A pool robot carries steel ballast that has to stay dry for life. Each plate lies in an open-topped ABS pocket; you design what closes it. Nobody will ever open it again.

Datum is the pocket's top edge, at the centre. The mouth is 31.2 x 69.2 mm inside. Its wall is about 1.8 mm thick there, so the outside measures 34.8 x 72.8 mm. The plate, 30 x 68 mm and 0.32 kg, lies with its upper face 1.5 mm below the edge and must not rattle or lift when the robot is turned over.

The robot works 2 m down in chlorinated water, with 0.2 bar on the outside and air within. There is plenty of room above. We fit 60,000 a year.

A joint that is never opened and must stay tight is best welded. The cover is therefore ABS, like the pocket, and goes on ultrasonically without screw or gasket.

Its plate is 34.8 x 72.8 mm, flush with the pocket's outside, so the weld has the wall's full width. It is 2 mm thick. Over the 31.2 mm span, 0.02 MPa gives 0.75 x 0.02 x 31.2² / 2² = 3.7 MPa, about a tenth of what ABS bears.

Below it stands a rim of 31 x 69 mm, which enters the mouth with 0.1 mm of play a side and locates the cover for welding. The rim is 1 mm deep, which leaves 0.5 mm to the steel. It is a ring 2.1 mm thick, because a solid block would sink in the mould.

The rim doesn't hold the plate. Steel and mouldings vary by a few tenths of a millimetre, and a rim of 1.5 mm, which just meets the steel, has neither clearance nor spring: a thick plate keeps the weld from closing, and a thin one rattles. A self-adhesive pad of soft open-cell foam, 26 x 64 x 3 mm, does it instead; it is stuck inside the ring before welding. Pressed to 1.5 mm, at about 5 kPa, it pushes with 26 x 64 x 0.005 = 8 N, against the plate's weight of 3.1 N. If the foam loses half its push over the years, the 4 N left still holds the plate.

The part is drawn as welded, without the ridge that melts and without the pad. The mould parts in the plate's edge, clear of the weld face.

The model, in build123d:

```python
"""Ballast cover."""

from build123d import *

RIB = 1.6
BALLAST = (30, 68, 20)
POCKET_PLAY, POCKET_WALL, POCKET_SPIGOT = 0.6, 2, 1


def outline(points, radius=0, grow=0):
    """A polygon with rounded corners, grown or shrunk all round."""
    with BuildSketch() as shape:
        with BuildLine():
            Polyline(*points, close=True)
        make_face()
        if radius:
            fillet(shape.vertices(), radius)
        if grow:
            offset(amount=grow)
    return shape.sketch


def oblong(x0, x1, y0, y1, radius=0):
    return outline([(x0, y0), (x1, y0), (x1, y1), (x0, y1)], radius)


def prism(sketch, z0, z1, plane=Plane.XY):
    return Solid.extrude(sketch.face(), (0, 0, z1 - z0)).moved(plane.location * Pos(0, 0, z0))


def centred(width, length, grow=0, radius=0):
    return oblong(-width / 2 - grow, width / 2 + grow, -length / 2 - grow, length / 2 + grow, radius)


# Welded on ultrasonically, it keeps the water from the steel; its spigot locates it and ends 0.5 above the plate, which a foam pad inside the ring holds down
with BuildPart() as cover:
    add(prism(centred(*BALLAST[:2], POCKET_PLAY + POCKET_WALL - 0.2, POCKET_WALL + 0.2), 0, POCKET_WALL))  # drawn as welded, without its energy director
    add(prism(centred(*BALLAST[:2], POCKET_PLAY - 0.1, 1), 0, -POCKET_SPIGOT).cut(prism(centred(*BALLAST[:2], -RIB, 1), 0, -POCKET_SPIGOT)))

result = cover.part
```
